- Front left leg of a wall-climbing toy spider. It carries nothing and only wriggles.
- Datum: pivot axis; outboard, forward, height above the wall.
- Pivot post: 2.7 mm at height 4.1, tapering to 2.58 at 10.6. Pad below at 3.8, retainer above at 10.6.
- Drive bar: heights 8.0 to 10.4, moving 0.7 mm each way, fore and aft, at 4.5 Hz. Its 2.9 mm slot lies 6.6 outboard; round the post it has a slot 4.9 wide and 6.9 long.
- Stop lugs: inner faces 2.85 fore and aft of the arm's line, 4.1 to 6.5 outboard, up to height 5.0.
- Body wall: 8.4 to 9.6 outboard, with an opening about 8 wide, whose top is at height 10.8.
- Foot about 42 outboard and 47 forward, knee about 42 high; the foot never touches the wall.
- Falls of 1.5 m and a child's 67 N pull must leave no sharp end.
- 100,000 a year.

This leg will be bent, so I choose nylon, which twists aside where a stiffer plastic might snap. It is one moulding; the knuckles are shapes, not joints.

A flat arm leaves the body through the opening and turns up into four shanks, from 2.8 mm in half-width at the root to 2.1 mm at the ankle. They are round on top and open underneath, so the leg draws from a two-part mould. Walls are 1.0 mm in the first shank, where the lever is longest, and 0.75 to 0.85 mm beyond. The root is open underneath too, but its wall toward the body is about 1.8 mm thick just above the arm.

The hub uses the full height under the retainer, 6.65 mm. With 0.1 mm of play the toe then sinks about 1 mm, so I end it 2.8 mm above the wall. The hub narrows to 4.3 mm where the bar slides past.

A 2.8 mm pin in the bar's slot swings the leg by 0.7 / 6.6, or 6.1 degrees. The arm is about 3.7 mm wide between the lugs, which stop it near 8.5 degrees.

The part in FreeCAD (millimetres):

```python
"""Left leg 1."""

import FreeCAD as App
import Part
from FreeCAD import Vector
from math import atan2, cos, hypot, pi, radians, sin, sqrt, tan

DRAFT, FINE_DRAFT = 1.0, 0.55
LEG = [(28.1, 12.9, 8), (36.6, 15.2, 36.5), (44.4, 25.5, 41.9), (55.4, 49.5, 35.3), (55, 59.7, 13.4)]
SEGMENT_R = (2.8, 2.4, 2.3, 2.1)
KNUCKLE_R = (3.4, 3.2, 3.0, 2.5)
COLLARS, COLLAR_T = [(1.4, 0.5), (0.6, 0.6), (-0.4, 0.6), (0.2, 0.1)], 1.8  # each segment ends in a collar: how far its middle lies past the joint and above the axis; half its length
UNDERSIDE = (1.8, 1.6, 1.9, 1.5)  # how far each segment's open side lies below its axis
LEG_WALLS, ROOT_FILL = (1.0, 0.85, 0.75, 0.8), 3.0  # thickest where the lever is longest; the hollow's axis starts so far up from the root, which thickens the wall toward the body there
FLARE_L, LEG_DRAFT, COLLAR_DRAFT, ROOT_L, ANKLE_L, ANKLE_DROP = 7.0, 1.0, 11, 3.0, 3.0, 1.4
TOE_R, TIP_R, TOE_GAP = 1.7, 1.15, 2.8  # the pivot's play lets this leg's toe sink about 1.0 of this gap
PIVOT, TAIL_L = (13.4, 12.9), 6.6
LEG_Z, ARM_TOP, ARM_W, HUB_D, NECK_D, POST_D, TAIL_PIN_D = 3.8, 7.8, 3.6, 5.0, 4.3, 2.7, 2.8
PLAY, LINK_PLAY = 0.2, 0.1  # running clearance of moulded pieces; and of pivots and drive pins, whose ground cores hold 0.03
BAR_Z = ARM_TOP + PLAY
BAR_T = 2.4
RETAINER_Z = BAR_Z + BAR_T + PLAY
END_PLAY = 0.15


def boss(d, z0, z1):
    """Round boss of diameter d at z1, which widens by its draft toward z0."""
    root = d / 2 + (z1 - z0) * tan(radians(DRAFT))
    return Part.makeCone(root, d / 2, z1 - z0, Vector(0, 0, z0))


def leg_nodes():
    return [Vector(x - PIVOT[0], y - PIVOT[1], z) for x, y, z in LEG]


def heading(a, b):
    return Vector(b.x - a.x, b.y - a.y, 0).normalize()


def upright(at, way):
    """The upright plane across a leg: its y is the height over the running surface."""
    up = Vector(0, 0, 1)
    return App.Placement(Vector(at.x, at.y, 0), App.Rotation(up.cross(way), up, way, "XYZ"))


def spline(points, start, end):
    """The cubic spline through points at the parameters 0, 1, 2 and so on, with these derivatives at its ends."""
    second, last_but_one = points[0] + start / 3, points[-1] - end / 3
    count = len(points) - 2
    lows = [0] + [1] * (count - 2) + [2]
    mids = [7] + [4] * (count - 2) + [7]
    highs = [2] + [1] * (count - 2) + [0]
    sums = [p * 6 for p in points[1:-1]]
    sums[0] = points[1] * 12 - second * 3
    sums[-1] = points[-2] * 12 - last_but_one * 3
    for i in range(1, count):
        share = lows[i] / mids[i - 1]
        mids[i] -= share * highs[i - 1]
        sums[i] = sums[i] - sums[i - 1] * share
    poles = [last_but_one, sums[-1] / mids[-1]]
    for i in range(count - 2, -1, -1):
        poles.append((sums[i] - poles[-1] * highs[i]) / mids[i])
    curve = Part.BSplineCurve()
    curve.buildFromPolesMultsKnots([points[0], second] + poles[::-1] + [points[-1]],
                                   [4] + [1] * count + [4], [float(k) for k in range(count + 2)], False, 3)
    return curve.toShape()


def arch(plane, half, spring, crown, depth):
    """A round-topped section, with flanks that spread by their draft."""
    spread = half + depth * tan(radians(LEG_DRAFT))
    points = [Vector(half * cos(radians(a)), spring + (crown - spring) * sin(radians(a)), 0) for a in range(0, 181, 30)]
    ways = [Vector(-0.03, way, 0) * ((crown - spring) * pi / 6) for way in (1, -1)]
    flanks = Part.makePolygon([Vector(-half, spring, 0), Vector(-spread, spring - depth, 0),
                               Vector(spread, spring - depth, 0), Vector(half, spring, 0)])
    wire = Part.Wire([spline(points, *ways)] + flanks.Edges)
    wire.Placement = plane
    return wire


def segment(a, b, r, knuckle, collar, wall=0.0, step=1.2):
    """One segment of a leg: a shank of radius r that flares into a collar at b, or with wall the hollow in it. Its sections stand upright, so it draws from the mould."""
    way, run, length = heading(a, b), hypot(b.x - a.x, b.y - a.y), (b - a).Length + collar[0]
    along, up = run / (b - a).Length, (b.z - a.z) / (b - a).Length
    beads = []  # the shank is the envelope of balls, which grow, rise and flatten toward the collar
    for t in (length * k / 200 for k in range(201)):
        near = max(0, 1 - (length - t) / FLARE_L)
        wide, thick, lift = r - wall + (knuckle - r) * near ** 2.5, r - wall + (COLLAR_T - r) * near, collar[1] * near ** 2.5
        reach = hypot(thick * along, wide * up)
        beads.append((t * along - lift * up, a.z + t * up + lift * along, reach, wide, wide * thick / reach, (thick ** 2 - wide ** 2) * along * up / reach ** 2))
    first, last = -0.95 * (r - wall), max(at + 0.96 * reach for at, _, reach, *_ in beads)
    rows = []
    for s in (first + (last - first) * k / 400 for k in range(401)):
        cuts = [(z + lean * (s - at), sqrt(1 - ((s - at) / reach) ** 2), wide, high) for at, z, reach, wide, high, lean in beads if abs(s - at) < reach]
        halves = [(z, f * wide) for z, f, wide, _ in cuts]
        rows.append([s, max(h for _, h in halves), sum(z * h ** 10 for z, h in halves) / sum(h ** 10 for _, h in halves), max(z + f * high for z, f, _, high in cuts)])
    for p, q in zip(rows[-2:99:-1], rows[:100:-1]):  # a steep shank is filled out under its collar, for draft
        p[3] = max(p[3], q[3] - (q[0] - p[0]) / tan(radians(COLLAR_DRAFT)))
    steps = [0]
    for p, q in zip(rows, rows[1:]):
        steps.append(steps[-1] + hypot(q[0] - p[0], 2 * (q[1] - p[1]), 0.7 * (q[2] - p[2]), 0.7 * (q[3] - p[3])))
    count = round(steps[-1] / step)
    sections = []
    for mark in (steps[-1] * k / count for k in range(count + 1)):
        i = min(sum(1 for at in steps if at <= mark), 400)
        share = (mark - steps[i - 1]) / (steps[i] - steps[i - 1])
        s, *sizes = (p + (q - p) * share for p, q in zip(rows[i - 1], rows[i]))
        sections.append(arch(upright(a + way * s, way), *sizes, 16 + 4 * abs(up) / along))
    return Part.makeLoft(sections, True, False, False, 8)


def bends(offsets):
    """Where a line that runs offsets above the four segments turns: (place, heading, widening of the mitre) at each knuckle."""
    nodes, out = leg_nodes(), []
    slopes = [atan2(b.z - a.z, hypot(b.x - a.x, b.y - a.y)) for a, b in zip(nodes, nodes[1:])]
    lifts = [offset / cos(slope) for offset, slope in zip(offsets, slopes)]
    for k in (1, 2, 3):
        before, after = heading(*nodes[k - 1:k + 1]), heading(*nodes[k:k + 2])
        s, way = (lifts[k] - lifts[k - 1]) / (tan(slopes[k - 1]) - tan(slopes[k])), (before + after).normalize()
        out.append((nodes[k] + (before if s < 0 else after) * s + Vector(0, 0, lifts[k] + s * tan(slopes[k])), way, 1 / way.dot(before)))
    on = lambda k, s: (nodes[k] + heading(*nodes[k:k + 2]) * s + Vector(0, 0, lifts[k] + s * tan(slopes[k])), heading(*nodes[k:k + 2]), 1)
    reach = lambda z: (z - nodes[3].z - lifts[3]) / tan(slopes[3])
    return out, on, reach


def leg_skin():
    """The four segments, the arm, which widens into the root's flanks, the hub and the drive pin, before the underside is cut."""
    nodes = leg_nodes()
    segments = [segment(nodes[k], nodes[k + 1], SEGMENT_R[k], KNUCKLE_R[k], COLLARS[k]) for k in range(4)]
    pin = peg(TAIL_PIN_D, BAR_Z + BAR_T - ARM_TOP, 0.5)
    pin.translate(Vector(TAIL_L, 0, ARM_TOP))
    reach, flare = nodes[0].x, TAIL_L
    narrow, wide = ARM_W / 2 + 0.06, SEGMENT_R[0] - 0.1
    slant = atan2(wide - narrow, reach - flare)
    outlines = []
    for z in (LEG_Z - 1, ARM_TOP):
        inset = (z - LEG_Z + 1) * tan(radians(DRAFT))
        side = [(inset, narrow - inset), (flare + inset * tan(slant / 2), narrow - inset),
                (reach - inset, wide - inset * (tan(slant) + 1 / cos(slant)))]
        points = [Vector(x, -y, z) for x, y in side] + [Vector(x, y, z) for x, y in reversed(side)]
        outlines.append(Part.makePolygon(points + points[:1]))
    arm = Part.makeLoft(outlines, True, True)
    hub = boss(HUB_D, LEG_Z - 1, ARM_TOP)
    neck = boss(NECK_D, ARM_TOP, RETAINER_Z - END_PLAY)
    root = arm.fuse(hub).removeSplitter().fuse(neck).fuse(pin).removeSplitter()
    return segments[0].multiFuse(segments[1:]).fuse(root)


def leg_underside():
    """All that lies under a leg: its flat root, the open side of each segment and the ankle's shoulder."""
    nodes = leg_nodes()
    turns, on, reach = bends([-depth for depth in UNDERSIDE])
    level = lambda place, z: (Vector(place[0].x, place[0].y, z), *place[1:])
    shoulder, way = nodes[4].z - ANKLE_DROP, heading(*nodes[3:])
    stations = [level(on(0, ROOT_L), LEG_Z - 1), on(0, ROOT_L + 0.6), *turns, on(3, reach(shoulder)),
                level((nodes[4] + way * 5, way, 1), shoulder), level((nodes[4] + way * 7, way, 1), LEG_Z - 1)]
    sections = []
    for at, way, mitre in stations:
        top, foot = 5 * mitre, (5 + at.z / 20) * mitre
        section = Part.makePolygon([Vector(-top, at.z, 0), Vector(-foot, 0, 0), Vector(foot, 0, 0),
                                    Vector(top, at.z, 0), Vector(-top, at.z, 0)])
        section.Placement = upright(at, way)
        sections.append(section)
    box = Part.makeBox(240, 240, 40, Vector(-120, -120, LEG_Z - 40))
    return Part.makeLoft(sections, True, True).fuse(box)


def leg_channel():
    """The hollow that runs under a leg from its root to its ankle, and the bore of its hub, which has the post's taper."""
    nodes = leg_nodes()
    nodes[0] = nodes[0] + (nodes[1] - nodes[0]).normalize() * ROOT_FILL
    back = nodes[3] - nodes[4]
    nodes[4] = nodes[4] + back * (ANKLE_L / hypot(back.x, back.y))
    swells = [r - 0.15 for r in KNUCKLE_R[:3]] + [SEGMENT_R[3]]
    hollows = [segment(nodes[k], nodes[k + 1], SEGMENT_R[k], swells[k], COLLARS[k], LEG_WALLS[k], 0.7) for k in range(4)]
    top, mouth = RETAINER_Z - END_PLAY, (POST_D + LINK_PLAY) / 2
    profile = Part.makePolygon([Vector(x, 0, z) for x, z in (
        (0, LEG_Z - 1), (mouth + 0.3, LEG_Z - 1), (mouth + 0.3, LEG_Z), (mouth, LEG_Z + 0.3),
        ((post_d(top) + LINK_PLAY) / 2, top), (0, top), (0, LEG_Z - 1))])
    bore = Part.Face(profile).revolve(Vector(0, 0, 0), Vector(0, 0, 1), 360)
    return hollows[0].multiFuse(hollows[1:] + [bore])


def post_d(z):
    """The diameter of a leg's post at that height."""
    return POST_D - 2 * (z - LEG_Z - 0.3) * tan(radians(FINE_DRAFT))


def peg(d, length, lead):
    part = Part.makeCylinder(d / 2, length)
    return part.makeChamfer(lead, [e for e in part.Edges if e.CenterOfMass.z > length - 0.01])


def leg_toe():
    nodes = leg_nodes()
    toe = nodes[4] + heading(*nodes[3:]) * 0.5
    point = lambda x, z: Vector(toe.x + x, toe.y, z)
    sides = Part.makePolygon([point(0, TOE_GAP), point(0, toe.z - 0.6), point(TOE_R, toe.z - 0.6), point(TIP_R, TOE_GAP + TIP_R)])
    tip = Part.Arc(point(TIP_R, TOE_GAP + TIP_R),
                   point(TIP_R * sin(pi / 4), TOE_GAP + TIP_R - TIP_R * cos(pi / 4)),
                   point(0, TOE_GAP)).toShape()
    profile = Part.Face(Part.Wire(sides.Edges + [tip]))
    return profile.revolve(Vector(toe.x, toe.y, 0), Vector(0, 0, 1), 360)


def make_right_leg():
    skin, underside, channel, toe = leg_skin(), leg_underside(), leg_channel(), leg_toe()
    return skin.cut(underside).cut(channel).fuse(toe)


shape = make_right_leg()

result = shape.mirror(Vector(0, 0, 0), Vector(1, 0, 0))
Part.show(result)
```
